- Sits on a breaker's camshaft, one on each side of the closing cam. Two steel parts pivot on it: a prop that holds the breaker closed, and a plate of the trip yoke.
- Shaft: Ø30 with two flats.
- Measured from the cam's face: a 2 mm shim ring; the prop, 4 mm thick, to 6.1 mm; the yoke plate from 17 to 23 mm; a spacer from 23.3 mm. Prop and plate both have Ø36 bores.
- Between them, from 6.3 to 12.3 mm, a link comes within 22 mm of the shaft's axis.
- Loads: 3.7 kN from the prop, half of the 7.5 kN that holds the toggle. At most 5 kN from the yoke plate: 2.5 kN at its latch plus 2.5 kN at its links.
- The prop swings 24° and the plate 42°, while the shaft turns independently.
- Greased at service. Needed: 1200 a year.

Two steel parts have to swing on a steel shaft that turns on its own, so a bronze sleeve goes between them. It is turned from cast CuSn12 bar. The bore and the yoke's journal are cut in one chucking, which keeps them concentric.

Both journals are Ø35.94, 0.06 mm under the Ø36 bores. The pressures are modest: 3700 / (36 × 4) = 26 MPa under the prop and 5000 / (36 × 6) = 23 MPa under the yoke plate.

A Ø40 collar, 10.6 mm long, separates the journals and keeps prop and plate in their own planes. It could not be much larger, since the passing link clears it by only 2 mm.

The Ø30.04 bore slides over the shaft and leaves a wall of about 3 mm. The length of 23.3 mm fills the space between cam and spacer, so the sleeve needs no fixing of its own.

The model, in CadQuery:

```python
"""Yoke sleeve."""

import cadquery as cq

RUN = 0.06  # comes off a shaft that runs in a reamed hole
SLIP = 0.02  # a side, between a hub and its shaft
END_PLAY = 0.2
EDGE = 0.4  # chamfer on turned ends
LEVER_X = 10.3
CAM_T = 8
SHAFT_D = 30
YOKE_X = 21
YOKE_T = 6
YOKE_BORE = 36
SLEEVE_END, SLEEVE_COLLAR_D, SLEEVE_COLLAR_X = YOKE_X + YOKE_T + 0.3, 40, (LEVER_X - END_PLAY / 2, YOKE_X - END_PLAY)


def make_yoke_sleeve():
    """A closed prop turns on its inner end, a yoke plate on its outer one."""
    start, end = SLEEVE_COLLAR_X
    collar = cq.Workplane("XY", origin=(0, 0, start - CAM_T / 2)).circle(SLEEVE_COLLAR_D / 2).extrude(end - start)
    return (
        cq.Workplane("XY")
        .circle((YOKE_BORE - RUN) / 2)
        .extrude(SLEEVE_END - CAM_T / 2)
        .union(collar)
        .faces(">Z")
        .workplane()
        .hole(SHAFT_D + 2 * SLIP)
        .faces("<Z or >Z")
        .edges()
        .chamfer(EDGE)
    )


result = make_yoke_sleeve()
```
